Design the forearm of a palletizing robot, from elbow to wrist. Datum: elbow axis; x away from the wrist, y up, z toward the linkage.

- Elbow reducer: case seats at z -25 on a 284 mm pilot, with sixteen M12 on a 304 mm circle; it reaches to z -40.
- Motor: flange at z -125 from outside, pilot 130 mm, four M10 on 165 mm. Its gear runs through a shaft seal 72 mm across.
- Wrist pivot: x -1165; two taper bearing cups 68 mm across, backs at z ±28, in an eye ending at z ±57.
- A stop block, 72 x 56 mm, stands at x -428, y 74, on a face at z 58. Crash: 43 kN along y.
- The lower arm's round housing, radius 184 mm, turns beside it from z -20; its body lies beyond z 70.
- Wrist and payload: 190 kg at the pivot.
- Cable clamps on the motor side.
- Mastering: a 10 mm pin lines the forearm up with the lower arm, through a reamed hole at x -7, y -204, in an ear ending at z -26.
- 200 a year.

The shape runs from a wide drum to a narrow eye, with seats on both sides. A hollow sand casting gives this in one piece, and 200 a year pay for the pattern. I choose ductile iron because the stop's blow would be risky for a brittle one.

The outline tapers from a radius of 185 mm at the elbow to 85 mm at the wrist, as the bending moment does. Walls are 8 mm. In the crash, 43 kN at 0.43 m is at most 18.4 kN m, which gives about 43 MPa on the box beside the stop.

Two oval windows pass through both sides. The core stands in them while the iron is poured, and they come out near mid-height, where bending stress is low.

Under the stop block the wall thickens to 22 mm, and a rib ties it to the other walls. A conical relief round the drum lets the lower arm's housing turn.

Each side is machined in one set-up: reducer seat on one, motor seat on the other. Raised pads carry the cable clamps.

CAD program (build123d, mm):

```python
"""Forearm."""

import functools
import math
from collections import namedtuple
from build123d import *

FOREARM = 1165
DRAFT, STOCK, LEAD_IN = 1.2, 3, 1
GRIP = 0.04
PITCH = {3: 0.5, 4: 0.7, 5: 0.8, 6: 1, 8: 1.25, 10: 1.5, 12: 1.75, 16: 2, 20: 2.5, 24: 3}
FINE = 1.5  # pitch of lock nuts, plugs and fittings
ZERO_D = 10  # the elbow is mastered with a pin through two reamed holes, one here and one in the lower arm, which are in line when the forearm is level and the lower arm leans 35.5 degrees back
ELBOW_ZERO = (204, 268)
MOTOR_DISH_R = 162
ELBOW_FACE = 85
FORE_DRUM_R, FORE_NOSE_R, FORE_HALF, FORE_WALL, FORE_PARTING = 185, 85, 52, 8, -32
FORE_BACK = [(-1300, -52, 0), (-680, -52, 1500), (-170, -150, 400), (240, -150, 0)]  # the motor-side face: X, Z, blend
FORE_EAR_Z = (-58, -26)
FORE_SLOTS = [(-976, 116, 36), (-490, 226, 68)]  # middle, length, height
FORE_STOP_AT, FORE_STOP_SIZE = (-428, 74), (72, 56, 64)
FORE_STOP_SCREWS, FORE_STOP_DOWELS, FORE_DOWEL_SUNK, FORE_STOP_BOSS = 44, 30, 15, 22
Taper = namedtuple("Taper", "name bore od width cup land seal")  # land: the shaft under its lip seal; seal: that seal's width
WRIST_TAPER = Taper("32008", 40, 68, 19, 14.5, 50, 8)
Pivot = namedtuple("Pivot", "name taper back eye fork cap pcd")  # back, eye, fork: half widths of shoulder, eye and fork
WRIST_PIVOT = Pivot("Wrist", WRIST_TAPER, 28, 57, 125, 114, 92)
Motor = namedtuple("Motor", "name side length pilot pcd screw flange shaft shaft_l key end_screw kw torque kg")
LARGE_MOTOR = Motor("Large motor", 200, 370, 180, 215, 12, 18, 32, 58, (10, 8, 32), 8, 5.5, 35, 38)
ELBOW_MOTOR = Motor("Elbow motor", 150, 335, 130, 165, 10, 14, 32, 58, (10, 8, 32), 8, 4.5, 26, 22)
Reducer = namedtuple("Reducer", "name length flange_d flange pilot tail out_d head back race pcd count screw notch outputs module sun wheel gears pins kg")
THIRDS = (0, 120, 240)
SIXES = [a + 13.4 * (k - 2.5) for a in THIRDS for k in range(6)]
PAIRS = [a + 10.5 * k for a in THIRDS for k in (-1, 1)]
SHOULDER = Reducer("Shoulder", 140, 370, (90, 120), 328, 328, 296, 28, 125, (256, 304, 22), 348, 24, 12, 0,
                   [(12, 268, SIXES), (16, 196, PAIRS)], 1.5, 18, 72, (127, 139), 40, 66)
ELBOW = Reducer("Elbow", 125, 325, (80, 110), 284, 284, 258, 28, 110, (220, 264, 20), 304, 16, 12, 0,
                [(10, 236, SIXES), (16, 176, PAIRS)], 1.5, 18, 72, (112, 124), 40, 44)
MOTOR_GAP = 85  # from the back of the shoulder or elbow reducer to its motor's flange
Pinion = namedtuple("Pinion", "motor hub hub_end neck teeth_z module teeth seal")  # along the shaft from the motor's flange
ARM_PINION = Pinion(LARGE_MOTOR, 50, 62, 22, (84, 99), SHOULDER.module, SHOULDER.sun, (50, 72, 8))
HUB_FROM = 5  # a pinion's hub starts just clear of the motor's spigot
Clamp = namedtuple("Clamp", "name bore height screws width")
LARGE_CLAMP, SMALL_CLAMP = Clamp("Large conduit clamp", 42.5, 36, 66, 38), Clamp("Small conduit clamp", 28, 26, 48, 30)
HERE = Location()
FLIP = Rot(180, 0, 0)
SIDE_VIEW = Rot(90, 0, 0)
Hub = namedtuple("Hub", "x y r")


def polar(r, angle, about=(0, 0)):
    return about[0] + r * math.cos(math.radians(angle)), about[1] + r * math.sin(math.radians(angle))


def up(z):
    return Pos(0, 0, z)


def turn(angle):
    return Rot(0, 0, angle)


def circle_of(frame, pcd, angles, start=0):
    """Places on a bolt circle: at the given angles, or so many evenly spaced."""
    angles = [start + 360 * k / angles for k in range(angles)] if isinstance(angles, int) else angles
    return [frame * Pos(*polar(pcd / 2, a)) for a in angles]


def grid_of(frame, across, along=0):
    """Two or four places about the frame's origin."""
    return [frame * Pos(x, y) for x in sorted({-across / 2, across / 2}) for y in sorted({-along / 2, along / 2})]


def outline(*nodes):
    """A face drawn anticlockwise round hubs, Hub(x, y, r), and through corners, (x, y, blend radius)."""
    legs = []
    for a, b in zip(nodes, nodes[1:] + nodes[:1]):
        ra, rb = (n.r if isinstance(n, Hub) else 0 for n in (a, b))
        outward = math.degrees(math.atan2(b[1] - a[1], b[0] - a[0]) - math.acos((ra - rb) / math.dist(a[:2], b[:2])))
        legs.append([Vector(polar(ra, outward, a)), Vector(polar(rb, outward, b)), Vector(polar(1, outward + 90))])
    for k, node in enumerate(nodes):
        if not isinstance(node, Hub):
            back = node[2] * math.tan(math.radians(legs[k - 1][2].get_angle(legs[k][2])) / 2)
            legs[k - 1][1] -= legs[k - 1][2] * back
            legs[k][0] += legs[k][2] * back
    with BuildSketch() as sketch:
        with BuildLine():
            for k, node in enumerate(nodes):
                if node[2]:
                    TangentArc(legs[k - 1][1], legs[k][0], tangent=legs[k - 1][2])
                Line(legs[k][0], legs[k][1])
        make_face()
    return sketch.face()


def disc(r, x=0, y=0):
    return Face(Wire.make_circle(r, Plane((x, y, 0))))


def oblong(x0, x1, y0, y1, r):
    return outline((x0, y0, r), (x1, y0, r), (x1, y1, r), (x0, y1, r))


def oval(x0, x1, r, y=0):
    return outline(Hub(x0, y, r), Hub(x1, y, r))


def prism(face, low, high):
    return Solid.extrude(up(low) * face, (0, 0, high - low))


def slab(face, low, high, parting, r_low=0, r_high=0, bevel=False):
    """Cast metal, or a cast pocket, between two levels: widest nearest the parting, drafted away from it, its far edges rounded or bevelled."""
    widest = min(max(parting, low), high)
    with BuildPart() as block:
        for end, r in ((low, r_low), (high, r_high)):
            if end != widest:
                half = Solid.extrude_taper(face, (0, 0, abs(end - widest)), DRAFT)
                if r:
                    rim = half.edges().group_by(Axis.Z)[-1]
                    half = half.chamfer(r, None, rim) if bevel else half.fillet(r, rim)
                add(up(widest) * (half if end > widest else half.mirror(Plane.XY)))
    return block.part


def pad(frame, length, width, root):
    """A cast pad with machining stock, from the level root out to the frame, which faces along Z or against it."""
    top = (frame * up(STOCK)).position.Z
    heading = Plane(frame).x_dir
    face = Pos(frame.position.X, frame.position.Y) * turn(math.degrees(math.atan2(heading.Y, heading.X))) * oblong(-length / 2, length / 2, -width / 2, width / 2, 10)
    return slab(face, min(root, top), max(root, top), root)


def brow(part, parting, side):
    """The edges in which a casting's drafted flanks end on one side of the parting."""
    flanks = [f for f in part.faces() if abs(f.normal_at().Z) < 0.05]
    edges = [e for f in flanks for e in f.edges()]
    return [e for e in edges if edges.count(e) == 1 and (e.center().Z - parting) * side > 1]


def revolved(*points, nose=0):
    with BuildPart() as solid:
        with BuildSketch(Plane.XZ) as section:
            Polygon(*points, align=None)
            if nose:
                fillet(section.vertices().group_by(Axis.X)[-1].sort_by(Axis.Y)[-1], nose)
        revolve(axis=Axis.Z)
    return solid.part


Cut = namedtuple("Cut", "kind places d depth thread pitch sink length", defaults=[0, 0, 0, 0])


def listed(places):
    return places if isinstance(places, list) else [places]


def faced(places, d, above=2 * STOCK):
    return Cut("face", listed(places), d, above)


def bored(places, d, depth, lead=LEAD_IN):
    return Cut("bore", listed(places), d, depth, sink=lead)


def drilled(places, d, depth):
    return Cut("drill", listed(places), d, depth)


def reamed(places, d, depth):
    return Cut("ream", listed(places), d, depth, sink=0.5)


def tapped(places, m, depth, pitch=None, hole=None):
    pitch = pitch or PITCH[m]
    return Cut("tap", listed(places), m, hole or depth + 3 * pitch, depth, pitch)


def tapped_through(places, m, wall, pitch=None):
    return tapped(places, m, wall + 2.5 * (pitch or PITCH[m]), pitch)


def cutter(cut):
    """The room that one feature takes out."""
    r = cut.d / 2
    if cut.kind == "strip":
        return prism(oblong(-cut.length / 2, cut.length / 2, -r, r, 10), 0, cut.depth)
    if cut.kind == "face":
        return revolved((0, 0), (r, 0), (r, cut.depth), (0, cut.depth))
    mouth = [(r, -cut.sink), (r + cut.sink, 0)] if cut.sink else [(r, 0)]
    if cut.kind == "tap":
        core = round(cut.d - cut.pitch + 0.01, 1) / 2
        return revolved((0, -cut.depth), (core, -cut.depth), (core, -cut.thread), (r, -cut.thread), *mouth, (0, 0))
    return revolved((0, -cut.depth), (r, -cut.depth), *mouth, (0, 0))


Bracket = namedtuple("Bracket", "name flat bends screws clamp clamp_at ties", defaults=[()])  # bends: (X in the flat, angle); clamp_at, ties: places in the flat


def strip_flat(x0, x1, half):
    return (x0, -half, 4), (x1, -half, 4), (x1, half, 4), (x0, half, 4)


ACROSS = turn(90)
LOOP_BRACKET = Bracket("Loop bracket", strip_flat(-14, 150, 34), [(28, 90), (92, -90)], grid_of(HERE, 0, 36), SMALL_CLAMP, Pos(128, 0))


def engaged(m):
    """Depth of a tapped hole that takes 1.5 diameters of screw."""
    return round(1.5 * m + 2.5 * PITCH[m] + 1)


def motor_seat(frame, pinion, face_d, wall):
    """Face, pilot, seal seat and hub's bore for a servo motor."""
    motor, (hub, seal_od, seal_w) = pinion.motor, pinion.seal
    return [faced(frame, face_d), bored(frame, motor.pilot, HUB_FROM), bored(frame * up(-HUB_FROM), seal_od, seal_w + 2),
            bored(frame * up(-HUB_FROM - seal_w - 2), hub + 8, wall - HUB_FROM - seal_w, 0)]


def case_seat(frame, unit, face_d):
    """Face, pilot and screws for a reducer's case."""
    return [faced(frame, face_d), bored(frame, unit.pilot, min(unit.length - unit.flange[1], 20) + 2),
            tapped(circle_of(frame, unit.pcd, unit.count), unit.screw, engaged(unit.screw))]


def eye_seats(frame, pivot):
    """Two cups go in from opposite sides, back to back on a shoulder."""
    ends = [frame * up(pivot.eye), frame * FLIP * up(pivot.eye)]
    return [bored(ends, pivot.taper.od - GRIP, pivot.eye - pivot.back), bored(frame * up(pivot.back), pivot.taper.od - 7, 2 * pivot.back + 1, 0)]


def elbow_ear():
    """The ear for the mastering hole, alike on both arms; as it lies in the forearm."""
    radius, angle = ELBOW_ZERO
    return turn(angle) * outline((172, -26, 6), Hub(radius, 0, 14), (172, 26, 6))


TOOLING_D = 6  # holes by which a casting is screwed to its fixture
MOTOR_WALL = 26
DRUM_SEAT = up(ELBOW_FACE - ELBOW.flange[1])
ELBOW_MOTOR_SEAT = up(ELBOW_FACE - ELBOW.length - MOTOR_GAP) * FLIP * ACROSS
ELBOW_PLUGS = circle_of(ELBOW_MOTOR_SEAT, 220, (90, 180))
NOSE_EYE = Pos(-FOREARM, 0)
FORE_STOP_SEAT = Pos(*FORE_STOP_AT, FORE_HALF + 6)
CONDUIT_END_SEAT = Pos(-186, 98, FORE_BACK[-1][1] + STOCK) * FLIP * turn(172)
THIN_CONDUIT_SEAT = Pos(-338, 30, -138) * FLIP * turn(150)
FORE_BRACKET_SEAT = Pos(-800, 12, -FORE_HALF - 8) * FLIP * turn(180)
FORE_CUTS = [
    *case_seat(DRUM_SEAT, ELBOW, 2 * FORE_DRUM_R + 6),
    *motor_seat(ELBOW_MOTOR_SEAT, ARM_PINION._replace(motor=ELBOW_MOTOR), 250, MOTOR_WALL),
    tapped(circle_of(ELBOW_MOTOR_SEAT, ELBOW_MOTOR.pcd, 4, 45), 10, 19, hole=22), tapped(ELBOW_PLUGS, 12, 16, FINE, MOTOR_WALL + 6),
    faced(NOSE_EYE * Pos(25, 0, WRIST_PIVOT.eye), 182), *eye_seats(NOSE_EYE, WRIST_PIVOT),
    reamed(Pos(*polar(*ELBOW_ZERO), FORE_EAR_Z[1]), ZERO_D, 33), faced(FORE_STOP_SEAT, 98),
    tapped_through(grid_of(FORE_STOP_SEAT, FORE_STOP_SCREWS), 12, FORE_STOP_BOSS), reamed(grid_of(FORE_STOP_SEAT, 0, FORE_STOP_DOWELS), 12, FORE_DOWEL_SUNK + 1),
    faced(CONDUIT_END_SEAT, 100), tapped_through(grid_of(CONDUIT_END_SEAT, 0, LARGE_CLAMP.screws), 6, FORE_WALL + 3),
    faced(THIN_CONDUIT_SEAT, 80), tapped(grid_of(THIN_CONDUIT_SEAT, 0, SMALL_CLAMP.screws), 6, 14),
    faced(FORE_BRACKET_SEAT, 76), tapped_through([FORE_BRACKET_SEAT * p for p in LOOP_BRACKET.screws], 6, FORE_WALL + 8)]
FORE_TOOLING_AT = ((-335, -50, -120), (-650, 0, -66), (-760, 0, -54), (-885, 0, -FORE_HALF))  # X, Y and the motor-side face
FORE_TOOLING = [drilled([Pos(x, y, FORE_HALF) for x, y, _ in FORE_TOOLING_AT], TOOLING_D, 14), drilled([Pos(*at) * FLIP for at in FORE_TOOLING_AT], TOOLING_D, 22)]


def fore_back(wall=0):
    """All that lies on the link side of the forearm's motor-side face."""
    back = [(x, z + wall, r) for x, z, r in FORE_BACK]
    return SIDE_VIEW * prism(outline(*back, (back[-1][0], 100, 0), (back[0][0], 100, 0)), -300, 300)


def elbow_relief(wall=0):
    """The cone in which the lower arm's cup turns."""
    floor = DRUM_SEAT.position.Z + STOCK - wall
    return revolved((0, floor), (FORE_DRUM_R + 8 + wall / 2, floor), (310 + wall / 2, 65 - wall), (0, 65 - wall))


def fore_outline(wall=0):
    return outline(Hub(0, 0, FORE_DRUM_R - wall), (-720, FORE_NOSE_R - wall, 2500), Hub(-FOREARM, 0, FORE_NOSE_R - wall), (-720, wall - FORE_NOSE_R, 2500))


@functools.cache
def fore_skin():
    motor_z = ELBOW_MOTOR_SEAT.position.Z
    with BuildPart() as arm:
        add(slab(fore_outline(), -170, FORE_HALF, FORE_PARTING, r_high=15))
        add(fore_back(), mode=Mode.INTERSECT)
        fillet(brow(arm.part, FORE_PARTING, -1), 13)
        add(elbow_relief(), mode=Mode.SUBTRACT)
        add(slab(elbow_ear(), *FORE_EAR_Z, FORE_PARTING))
        add(slab(oval(-FOREARM, 50 - FOREARM, 64), -WRIST_PIVOT.eye, FORE_STOP_SEAT.position.Z + STOCK, FORE_PARTING, r_low=3))
        add([pad(FORE_STOP_SEAT, FORE_STOP_SIZE[0] + 4, FORE_STOP_SIZE[1] + 4, FORE_HALF - 4), pad(CONDUIT_END_SEAT, 40, 86, -128), pad(THIN_CONDUIT_SEAT, 32, 66, -108),
             pad(FORE_BRACKET_SEAT, 30, 62, 4 - FORE_HALF)])
        add(slab(disc(MOTOR_DISH_R - 12), -170, motor_z - STOCK, -170, r_high=10), mode=Mode.SUBTRACT)
    return arm.part


@functools.cache
def fore_room():
    with BuildPart() as room:
        add(slab(fore_outline(FORE_WALL), -170, FORE_HALF - FORE_WALL, FORE_PARTING, r_high=6))
        add(fore_back(FORE_WALL), mode=Mode.INTERSECT)
        add([elbow_relief(FORE_WALL + 2), prism(oblong(-150, 300, -300, 300, 0), -200, 100), prism(disc(FORE_DRUM_R - 4), -200, 100),
             prism(disc(52, -FOREARM), -200, 100)], mode=Mode.SUBTRACT)
        boss, low = FORE_STOP_SIZE[0] / 2 + 2, -FORE_STOP_SIZE[1] / 2  # under the stop block the wall is thicker, and a rib ties it to the other walls
        add([FORE_STOP_SEAT * prism(oblong(-half, half, low, 90, 4), -depth, 0) for half, depth in ((boss, FORE_STOP_BOSS), (5, 200))], mode=Mode.SUBTRACT)
        for x, length, height in FORE_SLOTS:  # the core's prints leave the oval windows
            add(slab(oval(x - (length - height) / 2, x + (length - height) / 2, height / 2 + 2, 6), -150, FORE_HALF + 40, FORE_PARTING))
        add(slab(disc(ELBOW.pilot / 2 - STOCK), ELBOW_MOTOR_SEAT.position.Z + MOTOR_WALL + 2, 20, FORE_PARTING, r_low=16))
    return room.part


def fore_casting():
    return fore_skin() - fore_room()


blank = fore_casting()
cuts = FORE_TOOLING + FORE_CUTS

with BuildPart() as piece:
    add(blank)
    for kinds in (("face", "strip"), ("bore",), ("counterbore",), ("drill", "ream", "tap")):
        tools = [place * tool for cut in cuts if cut.kind in kinds for tool in [cutter(cut)] for place in cut.places]
        if tools:
            add(tools, mode=Mode.SUBTRACT)

result = piece.part
```
